Design the upper half of a washing drone's body, 1,000 a year, which keeps spray off boards shedding 25 W. From mid-seam (X forward, mm), it meets the lower half on an outline reaching 147 ahead, 168 behind and 57 each side; together they close round four 29.3 mm arm seals, 96 mm out from X 88 in front and 76 mm out from X -116 behind, on arms 29° off square that droop 9°. A rubber strip inside the lower half's rim seals the seam, reaching 4 mm up this half's inner wall. M3 screws pull it onto seats at (58, ±39, 63), (-20, ±39, 46) and (-142, ±14, 26). It needs openings for 42 x 12 cameras at nose (84 up), tail (16 up), sides (X 14, 52 up) and roof (X 54, 98 up); an 18 mm nose camera (60 up); a 50 x 44 roof radar (X 15, 87 up); and, at X 111, 106 up, a 32 mm scanner with a button (12 mm) and lamp (10 mm) 28 mm either side.

So many openings in one cover, at 1,000 a year, call for injection moulding. I use PA6-GF30 with a 2 mm wall and 8 mm outer edges.

The walls lean inward, 2° at the sides, 5° at the nose and 12° at the tail, so the shell leaves its mould upward. Openings in the four walls need a slide each, and their sides run straight along the slide's pull. The roof rises 16° toward the nose, which puts the scanner at the highest point.

Four tapering fairings run out along the seam. Each ends in half of a 28.8 mm hole, slightly under the arm seal, so closing the shells squeezes it. The six screws sit at the bottom of deep wells with 2.5 mm floors, which bring the shell down to the seats without long screws. Spray stands in these wells, though, and a bare screw head wouldn't seal the 3.4 mm holes in their floors, so each screw goes in with silicone sealant under its head. I choose a neutral-cure grade, as the common kind gives off acetic acid, which corrodes the boards. It cures for a day before the drone gets wet, and is scraped off head and floor and renewed whenever this half has been removed.

Seven slots of 12 x 7 mm on each side near the nose let the heat out. They need a filter behind them against spray.

CAD program (build123d, mm):

```python
"""Upper shell. Z = 0 lies 272 below the seam; X and Y are the brief's."""

import functools
from math import cos, radians, sin, tan
from build123d import *

def sind(angle):
    return sin(radians(angle))


def cosd(angle):
    return cos(radians(angle))


def tand(angle):
    return tan(radians(angle))


ROTOR_X = 291
ROTOR_Y = {"front": 366, "rear": 315}
POD_Z = {"front": 221, "rear": 227}
SWEEP, DROOP = 29, 9
WALL, EDGE_R = 2, 8
SEAM, HALF_WIDTH, NOSE, TAIL, TAIL_CORNER = 272, 57, 147, -168, 141
UPPER_LEAN = {"side": 2, "nose": 5, "tail": 12, "corner": 13}
LOWER_LEAN = {"side": 1.5, "nose": 10, "tail": 23, "corner": 2}
ROOF_Z, ROOF_RISE, ROOF_HALF, SHOULDER, CROWN = 355, 16, 31, 40, 378
BELLY_Z, BELLY_RISE = 200, 12
FAIRING = {"front": (40, 28, 97), "rear": (45, 21, 77)}  # start, radius there, mouth
FAIRING_R, FAIRING_HOLE = 17, 28.8
CHEEK_PANEL, PANEL_DEPTH = [(42, 303), (112, 300), (118, 306), (114, 360), (92, 358), (42, 343)], 0.5
FLANK_PANEL, ROOF_PANEL, DOME_RING = (50, 18), (44, 25), (39, 1.2)
ROOF_SEAMS, GROOVE = [(-146, 298), (-130, 298), (42, 338)], (0.8, 0.4)  # station and foot of each cover line; width, depth
VENT_X, VENT_Z, VENT_PITCH, VENTS, VENT = 129, 305, 9, 7, (12, 7)
SENSOR_FACE, RADAR_FACE = (42, 12), (50, 44)
DOME_D = 32
DOME_X = 111
CAMERA_D, BEACON_D, BUTTON_D = 18, 10, 12
FRAME_T = 3
RIB_Y = 39
BRACE_T = 2.5
WELL_D = 6.6
FRONT_WELL_D = 11
SHELL_POSTS = [(x, y, z) for x, z in ((-20, 318), (58, 335)) for y in (RIB_Y, -RIB_Y)]
YOKE_TOP = 11
YOKE_BOTTOM = -21
YOKE_OUTER, YOKE_EARS = (26, 14), (-1.5, 40)
FLIP = Rot(180, 0, 0)
BELLY = Pos(0, 0, BELLY_Z) * Rot(0, -BELLY_RISE, 0)
ROOF = Pos(0, 0, ROOF_Z) * Rot(0, -ROOF_RISE, 0)
ENDS, SIDES = ("front", "rear"), (1, -1)
SPAN = {end: ROTOR_Y[end] / cosd(SWEEP) for end in ENDS}
YOKE = {end: Rot(0, 0, turn) * Pos(ROTOR_X - SPAN[end] * sind(SWEEP), 0, POD_Z[end] + SPAN[end] * tand(DROOP)) for end, turn in zip(ENDS, (0, 180))}


def heading(side):
    """An arm's direction in plan, in its yoke."""
    return Rot(0, 0, side * (90 - SWEEP))


def yoke_holes(end, spot, z):
    return [Pos((YOKE[end] * Pos(spot[0], side * spot[1], z)).position) for side in SIDES]


def on_wall(turn, reach, lean, across, z):
    """A place on a leaning wall of the upper shell: Z out of it, X level."""
    return Rot(0, 0, turn) * Pos(reach - (z - SEAM) * tand(lean), across, z) * Rot(0, 90 - lean, 0) * Rot(0, 0, 90)


SENSORS = [
    on_wall(0, NOSE, UPPER_LEAN["nose"], 0, 356), on_wall(180, -TAIL, UPPER_LEAN["tail"], 0, 288),
    *[on_wall(90 * side, HALF_WIDTH, UPPER_LEAN["side"], -14 * side, 324) * Rot(0, 0, -side * ROOF_RISE) for side in SIDES],
    ROOF * Pos(56, 0, 0) * Rot(0, 0, 90), BELLY * Pos(119, 0, 0) * FLIP * Rot(0, 0, 90)]
CAMERA = on_wall(0, NOSE, UPPER_LEAN["nose"], 0, 332)
RADAR = ROOF * Pos(16, 0, 0)
DOME, BUTTON = Pos(DOME_X, 0, CROWN), Pos(DOME_X, -28, CROWN)
BEACONS = [Pos(DOME_X, 28, CROWN), BELLY * Pos(102, 34, 0) * FLIP]
ROOF_WELLS = [Pos(spot) for spot in SHELL_POSTS] + yoke_holes("rear", YOKE_OUTER, YOKE_TOP + BRACE_T)
WELL_SIZES = [FRONT_WELL_D if place.position.X > 0 else WELL_D for place in ROOF_WELLS]
BELLY_WELLS = [place * FLIP for place in yoke_holes("front", YOKE_EARS, YOKE_BOTTOM - FRAME_T)]
CUT, KEEP = Mode.SUBTRACT, Mode.INTERSECT
HERE = Location()
ALONG_X = Rot(0, 90, 0)
SIDE_VIEW = Location(Plane.XZ)


def outline(points, radius=0):
    """A sketch of a closed outline, with rounded corners if asked."""
    area = sum(a[0] * b[1] - b[0] * a[1] for a, b in zip(points, [*points[1:], points[0]]))
    with BuildSketch() as sketch:
        Polygon(*(points if area > 0 else points[::-1]), align=None)
        if radius:
            fillet(sketch.vertices(), radius)
    return sketch.sketch


def oblong(length, width, radius=0, x=0, y=0):
    return outline([(x + i * length / 2, y + j * width / 2) for i, j in ((-1, -1), (1, -1), (1, 1), (-1, 1))], radius)


def slot(length, width):
    with BuildSketch() as sketch:
        SlotOverall(length, width)
    return sketch.sketch


def raise_sketch(sketch, z0, z1, at=HERE, mode=Mode.ADD, taper=0):
    """Extrudes a sketch from z0 to z1 of a place."""
    return extrude(at * Pos(0, 0, z0) * sketch, abs(z1 - z0), dir=Plane(at).z_dir * (1 if z1 > z0 else -1), taper=taper, mode=mode)


def revolve_profile(profile, at=HERE, mode=Mode.ADD):
    """Revolves (radius, z) corners about Z; a third number rounds that corner."""
    with BuildSketch() as sketch:
        add(outline([corner[:2] for corner in profile]))
        for r, z, radius in (corner for corner in profile if len(corner) == 3):
            fillet(sketch.vertices().sort_by_distance((r, z, 0))[0], radius)
    return revolve(at * SIDE_VIEW * sketch.sketch, Axis(at.position, Plane(at).z_dir), mode=mode)


def round_boss(d, z0, z1, at=HERE, mode=Mode.ADD, draft=0):
    """Diameter d at z0, narrowing toward z1 by the draft."""
    return revolve_profile([(0, z0), (d / 2, z0), (d / 2 - abs(z1 - z0) * tand(draft), z1), (0, z1)], at, mode)


def facets(upper):
    """The planes of a shell's outside, with their normals outward."""
    lean, up = (UPPER_LEAN, 1) if upper else (LOWER_LEAN, -1)
    walls = [Plane(on_wall(turn, reach, up * lean[name], 0, SEAM)) for turn, reach, name in
             ((0, NOSE, "nose"), (180, -TAIL, "tail"), (90, HALF_WIDTH, "side"), (-90, HALF_WIDTH, "side"), (135, TAIL_CORNER, "corner"), (-135, TAIL_CORNER, "corner"))]
    if not upper:
        return [*walls, Plane(BELLY * FLIP), Plane.XY.offset(SEAM + 30)]
    shoulders = [Plane(ROOF * Pos(0, side * ROOF_HALF, 0) * Rot(-side * SHOULDER, 0, 0)) for side in SIDES]
    return [*walls, *shoulders, Plane(ROOF), Plane.XY.offset(CROWN), Plane(Pos(0, 0, SEAM - 30) * FLIP)]


@functools.cache
def plain_hull(upper, inset):
    """One shell's body, so far inside the skin; it runs on past the seam."""
    with BuildPart() as body:
        with Locations((0, 0, SEAM)):
            Box(500, 300, 400)
        for plane in facets(upper):
            split(bisect_by=plane.offset(-EDGE_R), keep=Keep.BOTTOM)
        offset(amount=EDGE_R - inset, kind=Kind.ARC)
    return body.part


@functools.cache
def hull(upper, inset):
    """The same with its four arm fairings."""
    with BuildPart() as body:
        add(plain_hull(upper, inset))
        for end, place in fairing_places():
            start, radius, mouth = FAIRING[end]
            revolve_profile([(0, start), (radius - inset, start), (FAIRING_R - inset, mouth - inset, max(2.6 - inset, 0.5)), (0, mouth - inset)], place * Rot(0, 0, 0 if upper else 180))
    return body.part


def fairing_places():
    return [(end, Pos(0, 0, SEAM - YOKE[end].position.Z) * YOKE[end] * heading(side) * ALONG_X) for end in ENDS for side in SIDES]


def arm_holes(mode):
    for end, place in fairing_places():
        round_boss(FAIRING_HOLE, FAIRING[end][2] - 5, FAIRING[end][2], place, mode)


def screw_well(place, mode, floor=2.5, depth=70, d=WELL_D):
    """The way down to a screw that holds a shell on a seat. Spray stands here, so the head is bedded in neutral-cure silicone."""
    revolve_profile([(0, 0), (1.7, 0), (1.7, floor), (d / 2, floor), (d / 2 + depth * tand(1), depth), (0, depth)], place, mode)


def window(face, place, along, mode, inside=4, outside=4):
    """An opening for a sensor's face, cut the way its steel draws."""
    normal, level = Plane(place).z_dir, Plane(place).x_dir
    way = Vector(along) * (1 if normal.dot(Vector(along)) > 0 else -1)
    square = Location(Plane(place.position - normal * WALL / 2, level - way * level.dot(way), way))
    raise_sketch(face, -inside, outside, square, mode)


def roof_openings(mode):
    for place, d in zip(ROOF_WELLS, WELL_SIZES):
        screw_well(place, mode, d=d)
    window(oblong(RADAR_FACE[0] - 0.8, RADAR_FACE[1] + 0.6, 4), RADAR, (0, 0, 1), mode, 10, 10)
    window(slot(SENSOR_FACE[0] + 0.8, SENSOR_FACE[1] + 0.8), SENSORS[4], (0, 0, 1), mode)
    for d, place in ((DOME_D, DOME), (BUTTON_D, BUTTON), (BEACON_D, BEACONS[0])):
        round_boss(d + 0.4, -WALL, 2, place, mode)


def flank_openings(side, mode, reach=6):
    """Side sensor window, its panel, cheek panel and air slots."""
    window(slot(SENSOR_FACE[0] + 0.6, SENSOR_FACE[1] + 0.6), SENSORS[2 if side > 0 else 3], (0, 1, 0), mode, 3, reach)
    for k in range(VENTS):
        x, z = VENT_X - k * VENT_PITCH * tand(UPPER_LEAN["nose"]), VENT_Z + k * VENT_PITCH
        raise_sketch(oblong(*VENT, 1.5, x, z), -side * (HALF_WIDTH - 7), -side * (HALF_WIDTH + reach), SIDE_VIEW, mode)
    sensor = SENSORS[2].position
    for panel in (outline(CHEEK_PANEL, 3), Pos(sensor.X, sensor.Z) * Rot(0, 0, ROOF_RISE) * oblong(*FLANK_PANEL, 4)):
        add(sunk_panel(panel, side, reach), mode=mode)


def sunk_panel(sketch, side, reach):
    with BuildPart() as panel:
        raise_sketch(sketch, 0, -side * (HALF_WIDTH + reach), SIDE_VIEW)
        split(bisect_by=Plane(on_wall(90 * side, HALF_WIDTH - PANEL_DEPTH, UPPER_LEAN["side"], 0, SEAM)))
    return panel.part


def end_openings(end, mode, reach=5):
    window(slot(SENSOR_FACE[0] + 0.8, SENSOR_FACE[1] + 0.8), SENSORS[ENDS.index(end)], (1, 0, 0), mode, 4, reach)
    if end == "front":
        round_boss(CAMERA_D + 0.8, -5, reach, Pos(CAMERA.position) * ALONG_X, mode)


def well_bosses(upper):
    with BuildPart() as bosses:
        for place, d in zip(ROOF_WELLS, WELL_SIZES) if upper else [(place, WELL_D) for place in BELLY_WELLS]:
            round_boss(d + 3, 0, 70, place, draft=-1)
        add(hull(upper, WALL / 2), mode=KEEP)
    return bosses.part


def roof_seams():
    with BuildPart() as grooves:
        for x, foot in ROOF_SEAMS:
            raise_sketch(oblong(GROOVE[0], 2 * HALF_WIDTH, 0, x), foot, CROWN, taper=-0.6)
        add(plain_hull(True, GROOVE[1]), mode=CUT)
    return grooves.part


with BuildPart() as shell:
    add(hull(True, 0))
    add(hull(True, WALL), mode=CUT)
    arm_holes(CUT)
    split(bisect_by=Plane.XY.offset(SEAM))
    add(well_bosses(True))
    round_boss(DOME_RING[0], 0, DOME_RING[1], DOME, draft=30)
    add(roof_seams(), mode=CUT)
    raise_sketch(oblong(*ROOF_PANEL, 3), -PANEL_DEPTH, 1, SENSORS[4], CUT, -20)
    roof_openings(CUT)
    for side in SIDES:
        flank_openings(side, CUT)
    for end in ENDS:
        end_openings(end, CUT)

result = shell.part
```
